- Covers a washing tank 1,100 mm long and 525 mm deep, keeps spray in and shuts off air in a fire.
- Zero is the hinge axis, 1 mm behind the tank's back and 3.4 mm above its rim. The shut lid rests on the front rim.
- The hinge leaf is 1,025 mm long. It lies against the lid's inside and reaches 30 mm forward of the axis.
- A stiffener, 810 x 80 mm, is fixed inside, centred 260 mm from the axis. A stay holds the open lid there, 75° from shut.
- A warning label, 160 x 90 mm, goes inside at 446 mm.
- Lifting at the free edge may take 50 N at most. The pieces fixed to the lid weigh 1.1 kg.
- The open lid must withstand 50 N at its free edge, both ways.
- Footprint limit 1,300 x 620 mm. Alkaline splashes.
- 3,000 a year.

Weight decides the sheet. In 1.2 mm DC01 the lid weighs about 6.3 kg, or 7.4 kg with the pieces fixed to it. Lifting then takes 7.4 x 9.81 x 276 / 540 = 37 N at the front edge, before the stay's own weight.

The lid is 1,130 mm long and its front lies 540 mm from the hinge. A 25 mm skirt on the front and sides overlaps the tank and stiffens the panel. The back has no skirt, because the hinge leaf lies there.

The skirt's edge is turned in by 10 mm, which stiffens it further and gives the hand a folded edge to lift by. These lips clear the tank by 5 mm at the ends and 4 mm in front.

The blank is laser-cut and bent in the order lips, side skirts, front skirt. The side lips stop 34 mm short of the front, to leave room for the punch in the last bend. Powder coat follows welding.

The part in build123d (millimetres):

```python
"""Lid, lying on its outer face with the skirt up and the front at +y.

The origin is the middle of the outer face; the hinge axis lies along x at y = -275, z = 4.6.
"""

from build123d import *

SHEET = 1.2
SEAM = 0.2  # flanges stop this short of each other at a corner
LIP = 10
LID_L = 1130
LID_W = 530
LID_H = 25
PUNCH_ROOM = 32
UP = (Align.CENTER, Align.CENTER, Align.MIN)


def folded(t, length, *points):
    """A strip along x, bent about a middle line through points (y, z)."""
    with BuildPart() as strip:
        with BuildSketch(Plane.YZ):
            with BuildLine():
                FilletPolyline(*points, radius=1.5 * t)
            trace(line_width=t)
        extrude(amount=length / 2, both=True)
    return strip.part


def tab(t, length, reach):
    """A mitred tab on z = 0, turned toward +y from a wall that stands on y = 0."""
    with BuildPart() as part:
        add(folded(t, length, (t / 2, 3 * t), (t / 2, t / 2), (reach, t / 2)))
        chamfer(part.edges().filter_by(Axis.Z).group_by(Axis.Y)[-1], reach - 3 * t)
    return part.part


def pan(length, width, height, sides=(0, 90, 180, 270), lips=()):
    """A panel with flanges folded up. Sides are angles from the one at -y; those in lips are turned in again."""
    t = SHEET
    with BuildPart() as part:
        Box(length - 4 * t, width - 4 * t, t, align=UP)
        for side in sides:
            along, across = (width, length) if side % 180 else (length, width)
            with Locations(Rot(0, 0, side) * Pos(0, -across / 2)):
                add(folded(t, along - 4 * t, (t / 2, 3 * t), (t / 2, t / 2), (3 * t, t / 2)))
                with Locations((0, t / 2, 2 * t)):
                    Box(along - 2 * (t + SEAM), t, height - (4 if side in lips else 2) * t, align=UP)
                if side in lips:
                    with Locations(Pos(0, 0, height) * Rot(0, 180, 0)):
                        add(tab(t, along - 2 * (3 * t + SEAM), LIP))
    return part.part


with BuildPart() as lid:
    add(pan(LID_L, LID_W, LID_H, sides=(90, 180, 270), lips=[180]))
    for side in (-1, 1):  # the side lips end short of the front corners, to clear the brake's punch
        with Locations(Pos(side * LID_L / 2, -PUNCH_ROOM / 2, LID_H) * Rot(0, 180, -90 * side)):
            Box(LID_W + PUNCH_ROOM, 4 * SHEET, 2 * SHEET, align=UP, mode=Mode.SUBTRACT)
            add(tab(SHEET, LID_W - PUNCH_ROOM - 4 * SHEET, LIP))

result = lid.part
```
